Behind each planted row, two small wheels press soil round the plants. They ride on a sprung arm that follows the bed.

Datum: the arm's pivot axis, a 12 mm pin.

- Bracket above the pivot: a downward-open channel, 63.4 mm wide inside, with its flat roof 20 mm above the datum. It is 50 mm long in the direction of travel, 25 mm each way from the pivot, and its folds have an inside radius of 3 mm, which the arm's outer edges meet before the roof.
- At its lowest, the arm holds the wheels' axis 109 mm behind and 168 mm below the datum. From there it must swing up by 46°, with a positive stop at each end against the bracket.
- Wheels: 110 mm across, one on each side, against faces 62 mm apart. Each turns on a shoulder screw with an M10 thread and a nut between the faces.
- Torsion spring round the pivot pin: 26 mm across, 44 mm long; one leg pushes the arm down.
- Pressing force: up to 36 N.
- Wet, abrasive soil. 360 a year.

The load is small; what matters is to hold two wheels parallel and leave room for spring and nuts. A folded channel does that in one piece, with no welding on 360 arms a year. I use 3 mm S235, laser-cut and folded.

The cheeks stand 62 mm apart outside, which gives the wheels their faces and leaves 0.7 mm a side in the bracket. Inside there are 56 mm, enough for the 44 mm spring and for both nuts. The holes lie 200 mm apart: 12.2 mm for the pivot and 10.2 mm for the wheel screws.

The bridge joins the cheeks only over the first 60 mm from the pivot. The spring's leg pushes on it there, and the wheel end stays open for a spanner.

Two horns on each cheek, cut with the outline, meet the bracket at the ends of the 46° swing. The stops so need no extra parts. The wheels rise 200 x (sin 57° - sin 11°) = 130 mm.

The model, in OpenSCAD:

```openscad
// Covering arm. A channel along x with its pivot along y at the origin. x runs to the wheels: at the arm's lowest it points backward and 57 degrees down. The two horns at the pivot meet the bracket at the ends of the float.

$fn = 96;

TUBE = 50;
LOW_Z = 335;
PIN_D = 12;
COVER_Z = 287;
COVER_REACH = turn([-200, 0], 57);
COVER_T = 3;
COVER_W = 62;
COVER_PLAY = 0.7;
COVER_FLOAT = 46;  // 130 mm of float

COVER_LINE = heading(COVER_REACH);
COVER_FLOOR = 15;  // from the arm's middle line to the inside of its bridge

half = COVER_W / 2;
length = norm(COVER_REACH);
under = LOW_Z - TUBE / 2 - 2 * COVER_T - COVER_Z + sqrt(pow(COVER_T, 2) - pow(COVER_T - COVER_PLAY, 2)) - 0.02;  // in the bracket's bend
low = [18, under];
high = turn([-18, under], COVER_FLOAT);
root = 2 * COVER_T - COVER_FLOOR - COVER_T;
lap = 1;  // the channel's walls run this far into the cheeks
eps = 0.1;

function turn(p, a) = [p.x * cos(a) - p.y * sin(a), p.x * sin(a) + p.y * cos(a)];
function polar(r, degrees) = r * [cos(degrees), sin(degrees)];
function heading(v) = atan2(v.y, v.x);
function local(p) = let (q = turn(p, -COVER_LINE)) [q.x, -q.y];

function arc(centre, r, from, to, steps = 24) =
    [for (i = [0:steps]) centre + polar(r, from + (to - from) * i / steps)];

// The corner b of a counterclockwise outline, between a and c, rounded to radius r.
function rounded(a, b, c, r) =
    let (
        u = (a - b) / norm(a - b),
        v = (c - b) / norm(c - b),
        centre = b + (u + v) / norm(u + v) * r / sin(acos(u * v) / 2)
    )
    arc(centre, r, heading(b - a) - 90, heading(c - b) - 90);

// A trough with bends of radius r at its bottom corners, open at the top.
function trough(r, top) =
    let (y = half - 2 * COVER_T)
    concat(
        [[-y - r, top]],
        arc([-y, root], r, 180, 270),
        arc([y, root], r, 270, 360),
        [[y + r, top]]
    );

module cheek() {
    heel = [75, root];
    bottom = [length + 13, root - 2];
    top = [length + 13, 14];
    back = [40, 15];
    difference() {
        polygon(concat(
            [[-4, root], heel],
            rounded(heel, bottom, top, 9),
            rounded(bottom, top, back, 11),
            [back, local(high), local(polar(15, 135)), local(polar(15, 85)), local(low), local([24, 10])]
        ));
        circle(d = PIN_D + 0.2);
        translate([length, 0])
            circle(d = 10.2);
    }
}

module bridge() {
    rotate([90, 0, 90])
        linear_extrude(60)
            difference() {
                polygon(trough(2 * COVER_T, root + lap));
                polygon(trough(COVER_T, root + lap + eps));
            }
}

union() {
    bridge();
    for (y = [-half, half - COVER_T])
        translate([0, y + COVER_T, 0])
            rotate([90, 0, 0])
                linear_extrude(COVER_T)
                    cheek();
}
```
